A battery pack has 24 upright cells of 21.4 mm diameter, four by six at 22.5 mm centres. Blocks of two by two cells stand alternately plus up and plus down. Copper buses lie across the terminals at both ends, and this part keeps them off the cans' shoulders, where a touch would short a cell. Plus terminals are 9 mm across and minus terminals 16 mm; both stand 0.25 mm proud. Thin sense leads pass on the long centre line, 22.5 mm to one side of the middle and 45 mm to the other. The box is 89.4 × 134.4 mm inside, with ribs between the outer cells that come within 39.8 mm of the centre line. Two per pack make 300 a year.

An insulating sheet with a window for each terminal does the job. It is self-adhesive fish paper, cut by laser, and 0.25 mm thick, so it fills the step round the terminals and the bus still lies flat.

The windows are 10 mm over plus terminals and 17 mm over minus ones, which leaves 0.5 mm all round. A single large size would bare the shoulder round each plus, the very place where a short starts.

The outline follows the outer cells, 88.9 × 133.9 mm overall. Between them it draws back to 38.5 mm from the centre line and so clears the ribs.

Two slots of 14 × 4 mm let the sense leads through. Turned over about its long axis, the sheet swaps plus and minus windows, which is what the other end of the pack needs. One shape serves both ends.

The model, in CadQuery:

```python
"""Cell insulator."""

import cadquery as cq

CELL_D = 21.4
CELL_PITCH = 22.5
COLUMNS = 4
ROWS = 6
PLUS_D, MINUS_D, INSULATOR, INSULATOR_T, TAP_SLOT, TAP_YS = 9, 16, (77, 122), 0.25, (14, 4), (CELL_PITCH, -2 * CELL_PITCH)
CELLS = [((c - (COLUMNS - 1) / 2) * CELL_PITCH, (r - (ROWS - 1) / 2) * CELL_PITCH) for r in range(ROWS) for c in range(COLUMNS)]
UPSIDE_DOWN = [(k // (2 * COLUMNS) + (x > 0)) % 2 for k, (x, y) in enumerate(CELLS)]

sheet = (
    cq.Workplane("XY")
    .rect(*INSULATOR)
    .extrude(INSULATOR_T)
    .pushPoints(CELLS)
    .circle(CELL_D / 2)
    .extrude(INSULATOR_T)
)
for pole, turned in ((PLUS_D, 0), (MINUS_D, 1)):
    holes = (
        cq.Workplane("XY")
        .pushPoints([cell for cell, way in zip(CELLS, UPSIDE_DOWN) if way == turned])
        .circle(pole / 2 + 0.5)
        .extrude(INSULATOR_T)
    )
    sheet = sheet.cut(holes)

tap_slots = (
    cq.Workplane("XY")
    .pushPoints([(0, y) for y in TAP_YS])
    .rect(*TAP_SLOT)
    .extrude(INSULATOR_T)
    .edges("|Z")
    .fillet(1)
)

result = sheet.cut(tap_slots)
```
